Design the floor of a tool cart, 1,000 a year. It holds 40 kg of boxes, catches coolant drips and passes the weight of the full cart, 206 kg, to four castors, any of which may see 1,010 N.

Take the centre of its underside as datum. Channel-shaped end panels embrace it: their inner faces are 657 mm apart lengthwise and their flanges' inner faces 439 mm apart. M6 bolts come through the flanges at 316 mm from the centre, 14.3 and 39.7 mm up, and through the end faces at 135.5 mm either side of the middle, 27 mm up. The castor plates, 92 x 60 mm with M6 holes at 76.2 x 44.5, bolt on from below, centred 273 mm along and 183 mm across. Boxes slide in over the edge, below a shelf whose rim is 203 mm up.

The tray must be flat below for the castors and have upright faces for the panel bolts. A pan with its rim up does both and, once its corners are sealed, catches drips. I fold it from 2.5 mm S235, turret punched, because 1,000 a year doesn't pay for a press tool.

The rim is 54 mm high, which takes both bolts of a corner pair and leaves 149 mm for boxes to enter. It is 657 mm long, to meet the panels' end faces, and 438 mm wide, for 0.5 mm of play a side.

The long sides run on past the corner notches as ears, to 326.5 mm from the centre. That leaves 6.75 mm of steel beyond the 7.5 mm corner holes. The castors' outer bolt heads end 2 mm short of the long folds, so they sit flat. The rim's upper edge is broken 0.3 mm for hands, and the whole is powder coated.

The folded pan alone doesn't hold coolant: each corner notch leaves a hole of 5.5 x 5.5 mm through the floor, and the castors' 7.5 mm holes seep past their M6 bolts. I close both with polyurethane sealant at assembly, after coating. It goes under the 16 castor bolt heads as they are fitted and, once the cart's frame is squared and bolted tight, into all four corners, against the panels. These are taped from below and filled to 10 mm above the underside, just short of the lowest panel bolt holes. Over the 2.5 mm floor the tray then holds 7.5 mm of coolant, some 2 litres.

The part in OpenSCAD (millimetres):

```openscad
// Tray. At assembly, polyurethane sealant fills the corner notches and goes under the castor bolts' heads.

$fn = 96;

LENGTH = 660;
DEPTH = 442;
SHEET = 1.5;
PAN_T = 2.5;
RIM = 54;  // depth of the edges of tray, shelves and top
FLANGE = 28;  // folded edge of a side panel
PLAY = 0.5;  // on each long side, inside the panels' flanges; the coat and the bolts take it up
RELIEF = 0.5;  // a corner notch runs this far past the bend
EDGE_BREAK = 0.3;  // on both sides of the cut edges that hands meet, brushed on in the flat
BOLT_HOLE = 7.5;
BOLT_PAIR = 25.4;  // the two bolts at a corner
FACE_BOLTS = 271;  // the two bolts through a panel's face
PAN_L = LENGTH - 2 * SHEET;
PAN_W = DEPTH - 2 * (SHEET + PLAY);
CORNER_BOLTS = LENGTH - FLANGE;
NOTCH = 2 * PAN_T + RELIEF;
// bolting ears end just short of the panel's bend
END_X = PAN_L / 2 - SHEET - RELIEF;
EAR_H = RIM - NOTCH - RELIEF;
// the plates reach the tray's folds, so a one-sided load stands on a slope of 10 degrees
WHEELBASE = 546;
TRACK = 366;
PLATE_HOLES = [76.2, 44.5];

function arc(centre, r, from, to, steps = $fn / 4) =
    [for (i = [0:steps])
        let (a = from + (to - from) * i / steps)
        centre + r * [cos(a), sin(a)]];

// Section of a channel that lies on its back, with the edges of its rim broken.
module channel(width, height, t) {
    side = width / 2;
    bend = [side - 2 * t, 2 * t];
    b = EDGE_BREAK;
    polygon(concat(
        arc([-bend.x, bend.y], 2 * t, 180, 270),
        arc(bend, 2 * t, 270, 360),
        [[side, height - b], [side - b, height], [side - t + b, height], [side - t, height - b]],
        arc(bend, t, 360, 270),
        arc([-bend.x, bend.y], t, 270, 180),
        [[-side + t, height - b], [-side + t - b, height], [-side + b, height], [-side, height - b]]
    ));
}

// Children at the corners of a rectangle.
module grid(dx, dy) {
    for (x = [-dx / 2, dx / 2], y = [-dy / 2, dy / 2])
        translate([x, y, 0]) children();
}

// Four-sided pan, rim up, with the bolt holes that meet the side panels' flanges.
module pan(length) {
    difference() {
        union() {
            rotate([90, 0, 90])
                linear_extrude(length - 2 * NOTCH, center = true)
                    channel(PAN_W, RIM, PAN_T);
            rotate([90, 0, 0])
                linear_extrude(PAN_W - 2 * NOTCH, center = true)
                    channel(length, RIM, PAN_T);
            // the long sides run on into bolting ears
            rotate([90, 0, 90])
                linear_extrude(2 * END_X, center = true)
                    intersection() {
                        channel(PAN_W, RIM, PAN_T);
                        translate([-PAN_W, RIM - EAR_H]) square([2 * PAN_W, RIM]);
                    }
        }
        translate([0, 0, RIM / 2])
            rotate([90, 0, 0])
                grid(CORNER_BOLTS, BOLT_PAIR)
                    cylinder(h = 2 * DEPTH, d = BOLT_HOLE, center = true);
    }
}

difference() {
    pan(PAN_L);
    grid(WHEELBASE, TRACK)
        grid(PLATE_HOLES.x, PLATE_HOLES.y)
            cylinder(h = 4 * PAN_T, d = BOLT_HOLE, center = true);
    for (y = [-FACE_BOLTS / 2, FACE_BOLTS / 2])
        translate([0, y, RIM / 2])
            rotate([0, 90, 0])
                cylinder(h = 2 * LENGTH, d = BOLT_HOLE, center = true);
}
```
